This plate is the floor of a hexacopter's hub. Positions are from its centre, x forward.

- Six arm brackets stand on it at bearings of 30, 90, 150, 210, 270 and 330 degrees. Each takes M3 screws 140 and 169.5 mm out, 12.5 mm either side of the bearing line.
- Six upright walls, 1.5 mm thick, stand 143 mm out at bearings of 0, 60 and so on. Each has two 9 mm tabs, 86 mm apart.
- M3 posts stand on a 140 x 79 mm rectangle, and M3 tray rods hang on 157 x 96 mm.
- Two leg sockets hang at y = ±105 mm, each by M3 screws on 36 x 28 mm.
- Boards have M3 holes on 45 and 30.5 mm squares.
- A battery plug of 12 x 25 mm passes through, and the hub needs air.
- Folded arms hang just beyond 175 mm on the bracket bearings.
- An arm puts 420 N into the plate's plane. A leg brings 105 N and 13.5 N m, shared with the bracket above it.
- 300 a year.

The plate is mostly a hole pattern, so I rout it from 2 mm carbon-epoxy sheet with plies at 0, 90 and 45 degrees. An arm's 420 N, spread over four M3 screws, bears on the holes at 420 / (4 x 3 x 2) = 18 MPa.

The outline is a hexagon 294 mm across flats. Under each bracket a 40 mm wide lobe runs out to 174.5 mm and stops short of the folded arm. The lobes' inner corners are rounded at 2 mm, which a small cutter can follow.

Wall slots are 1.7 mm wide with round ends, long enough for a square tab to enter. All screw holes are 3.2 mm. Two ovals, 19 x 38 mm, pass the battery plug fore or aft.

Air enters through three 56 x 7 mm slots at the nose and three at the tail. I keep vents away from the legs, because there the plate also bends on landing.

The part in CadQuery (millimetres):

```python
"""Lower plate."""

import math
import cadquery as cq

PLATE_T = 2
THIN_T = 1.5
M3_CLEAR = 3.2
ARMS = 6
ARM_ANGLES = [30 + k * 360 // ARMS for k in range(ARMS)]
HUB_APOTHEM = 147
LOBE_END, LOBE_W, LOBE_R = 174.5, 40, 5
WALL_AT = 143
TAB_PITCH = 86
TAB_W = 9
TAB_PLAY = 0.2
OVAL_L = 38
BOARD_PITCHES = (45, 30.5)  # standard autopilot and distribution board squares
FLOOR_VENT_L, FLOOR_VENT_W, FLOOR_VENT_PITCH, FLOOR_VENT_AT = 56, 7, 12, 112  # at nose and tail; the plate is whole round the legs
HATCH_OVAL_PITCH, HATCH_OVAL_W = 124, 19
POST_PITCH = (140, 79)
ROD_PITCH = (157, 96)
PIVOT_R = 187
FORK_W, CHEEK_T = 30, 5
FORK_SCREW_X, FORK_SCREW_Y = (-47, -17.5), (FORK_W - CHEEK_T) / 2
LEG_Y = 105
SOCKET_PITCH = (36, 28)


def corners(pitch):
    return [(i * pitch[0] / 2, j * pitch[1] / 2) for i in (1, -1) for j in (1, -1)]


def hub_plate():
    """The hexagon with its six lobes, the arm brackets' screw holes and the walls' slots."""
    hub = (
        cq.Workplane("XY")
        .polygon(ARMS, 2 * HUB_APOTHEM / math.cos(math.pi / ARMS))
        .extrude(PLATE_T)
        .rotate((0, 0, 0), (0, 0, 1), ARM_ANGLES[0])
    )
    lobe = (
        cq.Workplane("XY")
        .box(LOBE_W, LOBE_W, PLATE_T, centered=(False, True, False))
        .edges("|Z and >X")
        .fillet(LOBE_R)
        .translate((LOBE_END - LOBE_W, 0, 0))
    )
    screws = (
        cq.Workplane("XY", origin=(PIVOT_R, 0, 0))
        .pushPoints(fork_screws())
        .circle(M3_CLEAR / 2)
        .extrude(PLATE_T)
    )
    slot_w = THIN_T + TAB_PLAY
    slots = (
        cq.Workplane("XY", origin=(WALL_AT, 0, 0))
        .rarray(1, TAB_PITCH, 1, 2)
        .slot2D(TAB_W + slot_w, slot_w, 90)
        .extrude(PLATE_T)
    )
    for angle in ARM_ANGLES:
        hub = hub.union(lobe.rotate((0, 0, 0), (0, 0, 1), angle))
    for k, angle in enumerate(ARM_ANGLES):
        hub = hub.cut(screws.rotate((0, 0, 0), (0, 0, 1), angle))
        hub = hub.cut(slots.rotate((0, 0, 0), (0, 0, 1), k * 360 / ARMS))
    return hub


def fork_screws():
    return [(x, j * FORK_SCREW_Y) for x in FORK_SCREW_X for j in (1, -1)]


def socket_screws():
    return [(x, j * LEG_Y + y) for j in (1, -1) for x, y in corners(SOCKET_PITCH)]


plate = (
    hub_plate()
    .faces(">Z")
    .workplane(origin=(0, 0, 0))
    .pushPoints(corners(POST_PITCH) + corners(ROD_PITCH) + socket_screws())
    .hole(M3_CLEAR)
)

# Board holes, ways for the battery lead and vents
for pitch in BOARD_PITCHES:
    plate = plate.rarray(pitch, pitch, 2, 2).hole(M3_CLEAR)

vents = [
    (i * (FLOOR_VENT_AT + FLOOR_VENT_PITCH / 2 + k * FLOOR_VENT_PITCH), 0)
    for i in (1, -1)
    for k in (-1, 0, 1)
]
plate = (
    plate.faces(">Z")
    .workplane(origin=(0, 0, 0))
    .rarray(HATCH_OVAL_PITCH, 1, 2, 1)
    .ellipse(HATCH_OVAL_W / 2, OVAL_L / 2)
    .cutThruAll()
    .faces(">Z")
    .workplane(origin=(0, 0, 0))
    .pushPoints(vents)
    .slot2D(FLOOR_VENT_L, FLOOR_VENT_W, 90)
    .cutThruAll()
)

result = plate
```
